Design the top half of a small quadcopter's body, 30,000 a year. Datum: floor, midway between the rotors; y runs to the tail.

- Four arms hinge at x ±29.5, y ±25. Undersides: front z 24.5, rear z 8.5; height 10. The lower shell carries each 5.6 mm bore's post up to mid-arm; you carry the rest. A 1.7 mm screw comes from below. A wave washer, 9.3 mm outside and 0.4 fitted, lies in a pocket 1.1 deep in the arm's top.
- Open arms stop against you 2.8 mm inboard of the hinge.
- Detent anchors, 12 mm inboard of each hinge, end 9.6 above the arm's underside and must not rise.
- Two more 1.7 mm screws at x ±14.4, y -40.
- The battery, 30 wide with its top at z 46.4, slides in from the tail. Its side catches hook at y 60.8; a finger reaches its rear top edge, where a tab on the lid, 16.6 wide, rises to z 51 from y 63.7 to 65.4.
- Charge lights shine up at (±5.5, 33) and (±2.9, 37), through the 1 mm pins of a clear guide. Its plate, 15 x 8 x 1.3, is glued under the back, centred at y 35 with its upper face at z 48.6.

Each arm lifts 0.78 N, 81.5 mm out. Crashes are frequent. Keep it light.

The shell has to carry four hinges and still weigh little, so it is injection moulded in ABS with 1.25 mm walls. Its lower edge steps from z 29.5 at the front arms to 13.5 at the rear ones. That is mid-arm in both cases, so the mould opens straight up and down and the shell forms the upper half of every hinge.

From each lug hangs a 5.4 mm post with a 1.35 mm pilot hole for the screw. Above it a shoulder 8.8 mm across reaches into the arm's pocket and presses the washer. The wall's end is thickened where the open arm stops, and a small block stands 0.05 mm above each detent anchor.

Two rails end at z 46.7, 0.3 mm above the battery. Posts beside the tail opening take its catches. A ramp sinks 3 mm into the back toward the tail and leads the finger to the battery's edge. Four 1.25 mm holes let the charge lights through.

The model, in CadQuery:

```python
"""Upper shell."""

import math
import cadquery as cq

WALL = 1.25                                 # upper shell and shoulders
DRAFT = 0.7
LARGE = dict(pilot=1.35, clear=1.9, well=3.5, boss=3.8)     # 1.7 mm tapping screw
PIVOT_X, PIVOT_Y = 29.5, 25
ARM_Z = {"front": 24.5, "rear": 8.5}        # underside of each arm
HALF_WIDTH, WAIST_Z = 18, 21
BACK_Z, BELLY_Z, NOSE_Y, TAIL_Y = 51, 5, -65, 65.5
FACET_X, BEVEL = 14, 0.9                    # the flat faces end here; the bevels fall so much a millimetre
CHIN, CHIN_END_Y, CREASE_Z, BROW_FOOT = 10, -52, 29, (-61, 39.6)
BROW_SIDE, BROW_RIDGE = [(-58, 47), (-47, 51)], [(-57.5, 49.5), (-44, 52.8)]
CROWN_Y, TAIL_FOOT = 10, (57, 12)
SEAM = [(-90, 26.6), (-58, 26.6), (-46, 29.5), (-8, 29.5), (8, 13.5), (42, 13.5), (54, 29), (90, 29)]   # behind the shoulders
RAMP_Y, RAMP_END_Y, RAMP_DEPTH, RAMP_HALF = 26, 63.3, 3, (9.5, 8.5)
CHARGE_LIGHTS = [(-5.5, 33), (-2.9, 37), (2.9, 37), (5.5, 33)]
LIGHT_HOLE, GUIDE_Y, GUIDE_Z, GUIDE_SIZE = 1.25, 35, 48.6, (15, 8, 1.3)
NOSE_SCREW = (14.4, -40)
LUG_HALF, LUG_END, LUG_CORNER, LUG_HEIGHT = 7.5, 7.8, 2, 5.1
LUG_ROOT, FLARE_X, FLARE_R = -16, -7, 5
LUG_RIM, LUG_RECESS, LUG_GAP = 1.5, 0.9, 0.15
STOP_X, HEEL_Y = -2.8, (-5.3, -7.4)         # the end of the wall that stops the open arm, and the face of the heel that meets it
JOURNAL = 5.4
WAVE_WASHER, WAVE_SINK, WAVE_FITTED = (6.7, 9.3), 1.1, 0.4      # lies sunk in its pocket, and presses the arm onto the lower thrust ring with 13 N
DETENT_Z = 5.2
DETENT_HEIGHT = 4.4
DETENT_KEY = [(-12.9, -4.4), (-9.5, -4.4), (-11.3, 1), (-12.9, 1)]
ARM_HALF = 6
ARM_HEIGHT = 10
PACK_Z = SEAM[-1][1]
MOUTH_LEAD = 0.8
CATCH_Y = 61
BAY_HALF = 15.2
BAY_TOP = 46.7
LUG_TOP = ARM_HEIGHT / 2 + LUG_HEIGHT       # from the middle of the arm to the lug's outer face
LUG_ROOF = ARM_HEIGHT / 2 + LUG_TOP - LUG_RECESS - WALL


def lean(height, angle=DRAFT):
    return abs(height) * math.tan(math.radians(angle))


def oblong(x0, x1, y0, y1):
    return [(x0, y0), (x1, y0), (x1, y1), (x0, y1)]


def centred(x, y, width, length):
    return oblong(x - width / 2, x + width / 2, y - length / 2, y + length / 2)


def bevelled(x0, x1, half, near, far):
    """An oblong about the x axis with its corners cut off."""
    side = [(x0, half - near), (x0 + near, half), (x1 - far, half), (x1, half - far)]
    return side + [(x, -y) for x, y in side[::-1]]


def inset(points, distance):
    """The polygon with every side moved inward."""
    corners = [cq.Vector(*p) for p in points]
    pairs = list(zip(corners, corners[1:] + corners[:1]))
    turn = math.copysign(1, sum(a.cross(b).z for a, b in pairs))
    normals = [cq.Vector(0, 0, turn).cross(b - a).normalized() for a, b in pairs]
    moved = [c + (m + n) * (distance / (1 + m.dot(n))) for c, m, n in zip(corners, normals[-1:] + normals, normals)]
    return [(v.x, v.y) for v in moved]


def faceted(*rings, curve=None):
    """A solid through rings of points; the point at index curve is the pole of a parabola."""
    def sides(ring):
        ring = [cq.Vector(*p) for p in ring]
        edges = []
        for k, (a, b) in enumerate(zip(ring, ring[1:] + ring[:1])):
            if k == curve:
                edges.append(cq.Edge.makeBezier(ring[k - 1:k + 2]))
            elif k + 1 != curve:
                edges.append(cq.Edge.makeLine(a, b))
        return edges

    faces = [cq.Face.makeFromWires(cq.Wire.assembleEdges(sides(ring))) for ring in (rings[0], rings[-1])]
    for near, far in zip(rings, rings[1:]):
        for e, f in zip(sides(near), sides(far)):
            a, b, c, d = e.startPoint(), e.endPoint(), f.endPoint(), f.startPoint()
            flat = e.geomType() == "LINE" and abs((b - a).cross(d - a).normalized().dot(c - a)) < 1e-7
            if flat:
                faces.append(cq.Face.makeFromWires(cq.Wire.makePolygon([a, b, c, d], close=True)))
            else:
                faces.append(cq.Face.makeRuledSurface(e, f))
    return cq.Workplane(obj=cq.Solid.makeSolid(cq.Shell.makeShell(faces)))


def level(points, z):
    return [(x, y, z) for x, y in points]


def block(points, z0, z1, draft=DRAFT):
    """A polygon at z0, drawn to z1 with draft: it narrows on the way, or widens if the draft is negative."""
    return faceted(level(points, z0), level(inset(points, lean(z1 - z0, draft)), z1))


def along_x(points, x0, x1):
    return cq.Workplane("YZ", origin=(x0, 0, 0)).polyline(points).close().extrude(x1 - x0)


def along_y(points, y0, y1):
    return cq.Workplane("XZ", origin=(0, y1, 0)).polyline(points).close().extrude(y1 - y0)


def peg(x, y, d, z0, z1, draft=DRAFT):
    """A round post or core pin from its root at z0 to its tip at z1, where it is d across."""
    cone = cq.Solid.makeCone(d / 2 + lean(z1 - z0, draft), d / 2, abs(z1 - z0), cq.Vector(x, y, z0), cq.Vector(0, 0, z1 - z0))
    return cq.Workplane(obj=cone)


def seam_height(y):
    (y0, z0), (y1, z1) = next(pair for pair in zip(SEAM, SEAM[1:]) if y <= pair[1][0])
    return z0 + (z1 - z0) * (y - y0) / (y1 - y0)


def both_sides(body):
    return body.mirror("YZ", union=True)


def all_shoulders(body):
    """A solid drawn about the pivot, brought to each of the four shoulders."""
    front = body.translate((PIVOT_X, -PIVOT_Y, ARM_Z["front"]))
    rear = body.mirror("XZ").translate((PIVOT_X, PIVOT_Y, ARM_Z["rear"]))
    return both_sides(front.union(rear))


def hull(wall=0):
    """The faceted body, drafted for the upper shell; with wall, the room inside it."""
    def tail(z):
        return (TAIL_Y - lean(1) * (z - PACK_Z), z)

    def ring(x, brow, shrink):
        chin = (NOSE_Y - lean(CREASE_Z - CHIN), CHIN)
        outline = [chin, (NOSE_Y, CREASE_Z), BROW_FOOT, *brow, (CROWN_Y, BACK_Z), tail(BACK_Z), tail(TAIL_FOOT[1]), (TAIL_FOOT[0], BELLY_Z), (CHIN_END_Y, BELLY_Z)]
        return [(x, y, z) for y, z in inset(outline, shrink)]

    slant, edge = wall * math.hypot(1, BEVEL), HALF_WIDTH + 0.6
    facet, rim = FACET_X - (slant - wall) / BEVEL, BEVEL * (edge - FACET_X) + slant
    flank = [(HALF_WIDTH - wall - lean(1) * (z - WAIST_Z), z) for z in (0, 60)]
    fall = RAMP_DEPTH / (RAMP_END_Y - RAMP_Y)
    ends = [(RAMP_Y - 4, RAMP_HALF[0]), (TAIL_Y + 1, RAMP_HALF[1])]
    ramp = faceted(*[[(x, y, z) for x, z in oblong(-w - wall, w + wall, BACK_Z - wall - fall * (y - RAMP_Y), BACK_Z + 2)] for y, w in ends])
    return (
        faceted(
            ring(-edge, BROW_SIDE, rim),
            ring(-facet, BROW_SIDE, wall),
            ring(0, BROW_RIDGE, wall),
            ring(facet, BROW_SIDE, wall),
            ring(edge, BROW_SIDE, rim),
            curve=3,
        )
        .intersect(along_y(flank + [(-x, z) for x, z in flank[::-1]], -80, 80))
        .cut(ramp)
    )


def lug_outline(plane, reach):
    """One side of a lug from the body outward: a fillet that ends in a straight at reach."""
    root, top, sag = FLARE_X - FLARE_R, reach + FLARE_R, FLARE_R * math.sqrt(0.5)
    return (
        plane.moveTo(LUG_ROOT, top)
        .lineTo(root, top)
        .threePointArc((FLARE_X - sag, top - sag), (FLARE_X, reach))
    )


def lug_side_view(height, bevel):
    return (
        lug_outline(cq.Workplane("XZ", origin=(0, 20, 0)), height)
        .lineTo(LUG_END - bevel, height)
        .lineTo(LUG_END + 1, height - bevel - 1)
        .lineTo(LUG_END + 1, -1)
        .lineTo(LUG_ROOT, -1)
        .close()
        .extrude(40)
    )


def lug():
    """The outside of the upper half of a shoulder."""
    top = LUG_TOP + FLARE_R + 1
    body = (
        lug_outline(cq.Workplane("XY"), LUG_HALF)
        .lineTo(LUG_END - LUG_CORNER, LUG_HALF)
        .lineTo(LUG_END, LUG_HALF - LUG_CORNER)
        .lineTo(LUG_END, LUG_CORNER - LUG_HALF)
        .lineTo(LUG_END - LUG_CORNER, -LUG_HALF)
        .lineTo(FLARE_X, -LUG_HALF)
        .tangentArcPoint((FLARE_X - FLARE_R, -LUG_HALF - FLARE_R), relative=False)
        .lineTo(LUG_ROOT, -LUG_HALF - FLARE_R)
        .close()
        .extrude(top, taper=DRAFT)
        .intersect(lug_side_view(LUG_TOP, 1))
    )
    panel = block(bevelled(LUG_ROOT - 2, LUG_END - LUG_RIM - 0.4, LUG_HALF - LUG_RIM, 0.5, 1.2), top, 0)
    return body.cut(panel.cut(lug_side_view(LUG_TOP - LUG_RECESS, 0.1))).translate((0, 0, ARM_HEIGHT / 2))


def lug_room():
    reach, top = LUG_HALF - WALL, LUG_TOP - WALL - LUG_RECESS
    tip, corner = LUG_END - WALL, LUG_CORNER - 0.6
    side = [(LUG_ROOT - 1, reach + 3), (-13, reach + 3), (-10, reach), (tip - corner, reach), (tip, reach - corner)]
    return (
        block(side + [(x, -y) for x, y in side[::-1]], -1, top)
        .intersect(along_y([(LUG_ROOT - 2, -2), (tip + 1, -2), (tip + 1, top - 2.3), (tip - 1.8, top + 0.5), (LUG_ROOT - 2, top + 0.5)], -20, 20))
        .translate((0, 0, ARM_HEIGHT / 2))
    )


def arm_way():
    """The gap between the lugs. The upper wall's end stops the open arm where its root is solid; the other ends stand clear."""
    middle, clear = ARM_HEIGHT / 2, -ARM_HALF - 0.4

    def outline(stop):
        return [(stop, -9), (10, -9), (10, 9), (clear, 9), (clear, 0), (stop, 0)]

    return block(outline(STOP_X + lean(middle)), middle, ARM_HEIGHT + LUG_GAP).union(block(outline(STOP_X - 0.15), middle, -LUG_GAP))


def battery_way():
    """The opening in the tail with its bevelled lintel, and the notch for the lid's tab."""
    side = [(BAY_HALF + 0.25, CATCH_Y - 5), (BAY_HALF + 0.25, CATCH_Y + 2.2), (HALF_WIDTH, CATCH_Y + 2.2), (HALF_WIDTH, 70)]
    lintel = along_x([(TAIL_Y - 3 * MOUTH_LEAD, BAY_TOP - MOUTH_LEAD / 2), (TAIL_Y + MOUTH_LEAD, BAY_TOP - MOUTH_LEAD / 2), (TAIL_Y + MOUTH_LEAD, BAY_TOP + 1.5 * MOUTH_LEAD)], -BAY_HALF, BAY_HALF)
    notch = block(oblong(-RAMP_HALF[1], RAMP_HALF[1], RAMP_END_Y, 69), BAY_TOP - 1, BACK_Z + 1)
    return block(side + [(-x, y) for x, y in side[::-1]], PACK_Z - 2, BAY_TOP).union(lintel).union(notch)


def upper_post():
    """Its shoulder reaches down into the washer's pocket."""
    shoulder = ARM_HEIGHT - WAVE_SINK + WAVE_FITTED
    return (
        peg(0, 0, WAVE_WASHER[1] - 0.5, LUG_ROOF + 0.3, shoulder)
        .union(peg(0, 0, JOURNAL, shoulder, ARM_HEIGHT / 2))
        .cut(peg(0, 0, LARGE["pilot"], ARM_HEIGHT / 2 - 1, LUG_ROOF - 1))
    )


def stop_pad():
    """Widens the end of the stop wall as far as the arm's round root allows"""
    x, wall = STOP_X + lean(ARM_HEIGHT / 2), WALL / 2 - LUG_HALF
    return block([(x, wall), (x, HEEL_Y[0] - 0.3), (x - 2, HEEL_Y[0] - 0.3), (x - 4, wall)], ARM_HEIGHT / 2, LUG_ROOF + 0.3, -DRAFT)


def detent_keeper():
    """Stands over the detent's anchor and keeps it on its key."""
    x, y = DETENT_KEY[-1]
    return block(oblong(x + 0.2, x + 0.2 + WALL, y + 0.5, y + 3.5), LUG_ROOF + 0.3, DETENT_Z + DETENT_HEIGHT + 0.05)


def make_upper_shell():
    x, y = NOSE_SCREW
    nose_boss = block([(x - 0.9, y - 2), (x + 4, y - 2), (x + 4, y + 2), (x - 0.9, y + 2), (x - 2, y + 0.9), (x - 2, y - 0.9)], BACK_Z, seam_height(y))
    rail = block(oblong(11, 12.3, -20, 58), BACK_Z, BAY_TOP)                                        # rails over the pack
    catch_post = block(oblong(BAY_HALF - 1, HALF_WIDTH, CATCH_Y - 0.15, TAIL_Y), BACK_Z, PACK_Z)    # posts that the catches hook behind
    guide = block(centred(0, GUIDE_Y, GUIDE_SIZE[0] + 1, GUIDE_SIZE[1] + 1), BACK_Z, GUIDE_Z)
    inner = (
        both_sides(nose_boss)
        .union(both_sides(rail))
        .union(both_sides(catch_post))
        .union(guide)
        .intersect(hull(WALL / 2))
    )
    lights = (
        cq.Workplane("XY", origin=(0, 0, GUIDE_Z - 1))
        .pushPoints(CHARGE_LIGHTS)
        .circle(LIGHT_HOLE / 2)
        .extrude(BACK_Z + 1 - (GUIDE_Z - 1))
    )
    return (
        hull()
        .union(all_shoulders(lug()))
        .cut(hull(WALL))
        .cut(all_shoulders(lug_room()))
        .intersect(along_x([*SEAM, (90, 90), (-90, 90)], -50, 50))
        .cut(all_shoulders(arm_way()))
        .union(inner)
        .union(all_shoulders(upper_post()))
        .union(all_shoulders(stop_pad()))
        .union(all_shoulders(detent_keeper()))
        .cut(battery_way())
        .cut(both_sides(peg(x, y, LARGE["pilot"], seam_height(y) - 1, seam_height(y) + 7)))
        .cut(lights)
    )


result = make_upper_shell()
```
